To lock a transit case, a padlock with a shackle of up to 8 mm passes through two loops, one on the body and one on the door, each 7 mm from the parting line; 6,000 loops are needed a year. Each sits on the flat floor of a recess 38 mm wide, 21 deep and 54 long from the parting line, in polyethylene 4 or 5 mm thick, and must not stand out of the recess. It meets rain and a thief's hand, not a crowbar.

A shackle needs a closed eye standing square to the floor. I laser cut the loop from 1.5 mm stainless 304 and bend it once, with an inside radius of one thickness. It is finished black.

The upright tab is 14 mm high, 7 below the top of the recess, and 32 wide. Its eye is 22 mm wide and reaches 10.5 mm above the floor, with 5 mm of metal at each side and 3.5 above. The eye runs through the bend and 3 mm into the flat of the foot, so an 8 mm shackle can lie low without riding on the bend.

The foot runs back to 35 mm from the parting line. Two 4.2 mm holes, 16 mm apart, take rivets and leave the middle clear for the shackle. The free corners are rounded to 2 mm.

The part in CadQuery (millimetres):

```python
"""Padlock hasp."""

import cadquery as cq

LATCH_T = 1.5
HASP_W, HASP_H, HASP_X, HASP_EYE, HASP_RIVETS = 32, 14, (7, 35), (22, 10.5, 6), [(25, -8), (25, 8)]

t, (near, far) = LATCH_T, HASP_X
strip = (
    cq.Workplane("XZ")
    .moveTo(far, 0)
    .lineTo(near + 2 * t, 0)
    .tangentArcPoint((near, 2 * t), relative=False)
    .lineTo(near, HASP_H)
    .lineTo(near + t, HASP_H)
    .lineTo(near + t, 2 * t)
    .tangentArcPoint((near + 2 * t, t), relative=False)
    .lineTo(far, t)
    .close()
    .extrude(HASP_W / 2, both=True)
)
hasp = strip.edges("(|X and >Z) or (|Z and >X)").fillet(2)

# the eye runs through the bend
eye = cq.Workplane("XY", origin=(near, 0, 0)).box(2 * HASP_EYE[2], HASP_EYE[0], 2 * HASP_EYE[1])
rivets = cq.Workplane("XY").pushPoints(HASP_RIVETS).circle(4.2 / 2).extrude(2 * t, both=True)

result = hasp.cut(eye).cut(rivets)
```
